Design the ring that joins a side arm to the ankle of a wearable seat, so that the arm can both swivel and pitch. Datum: the ring's centre, z up the swivel axis.

- Inside: a steel journal with a black galvanic coat, 13.9 mm across. Steel faces above and below it stand at z = +6.2 and -6.2 mm.
- Outside: the arm's eye, with a bore of 24.4 mm at its middle, widening by 1 degree to both ends. It pitches 30 degrees each way about a cross axis through the centre.
- On that cross axis the eye holds two pins, 6 mm on one side and 5 mm on the other; both end 7.2 mm from the swivel axis.
- Load: 190 N across the axis if the wearer's foot slips; small loads at every step. The sitting load does not pass through.
- Close to the floor: dust, water, grease; no regular oiling.
- 3,000 a year.

The eye tilts round the ring, so a plain cylinder would jam in it. The outside is a slice of a 24 mm ball: it keeps 0.2 mm to the eye's bore at any pitch. It is 12 mm high, which leaves 0.4 mm of end play between the steel faces, so it always turns.

Brass C360 runs on steel without oil and does not rust, and it turns quickly from bar. The 14 mm bore leaves 5 mm of wall at the middle and 3.4 mm at the ends. One end has a 0.3 mm lead-in.

The cross holes are 6.1 and 5.1 mm, so the ring pitches on the pins. Should the smaller pin take a slip alone, it bears 190/(5 x 4.8) = 8 MPa. On the journal the pressure is about 1 MPa.

The model, in CadQuery:

```python
"""Swivel collar."""

import math
import cadquery as cq

JOURNAL_D = 14
RUN = 0.1
COLLAR_D, COLLAR_H, COLLAR_LEAD_IN = 24, 12, 0.3  # a slice of a ball
EYE_PINS = ((6, 12), (5, 16))

rim = math.sqrt(COLLAR_D**2 - COLLAR_H**2) / 2

collar = (
    cq.Workplane("XZ")
    .moveTo(0, -COLLAR_H / 2)
    .lineTo(rim, -COLLAR_H / 2)
    .threePointArc((COLLAR_D / 2, 0), (rim, COLLAR_H / 2))
    .lineTo(0, COLLAR_H / 2)
    .close()
    .revolve(360, (0, 0), (0, 1))
    .faces(">Z")
    .workplane(origin=(0, 0, 0))
    .cskHole(JOURNAL_D, JOURNAL_D + 2 * COLLAR_LEAD_IN, 90)
)
for side, (d, _) in zip((1, -1), EYE_PINS):
    collar = collar.cut(cq.Workplane("XZ").circle((d + RUN) / 2).extrude(side * COLLAR_D))

result = collar
```
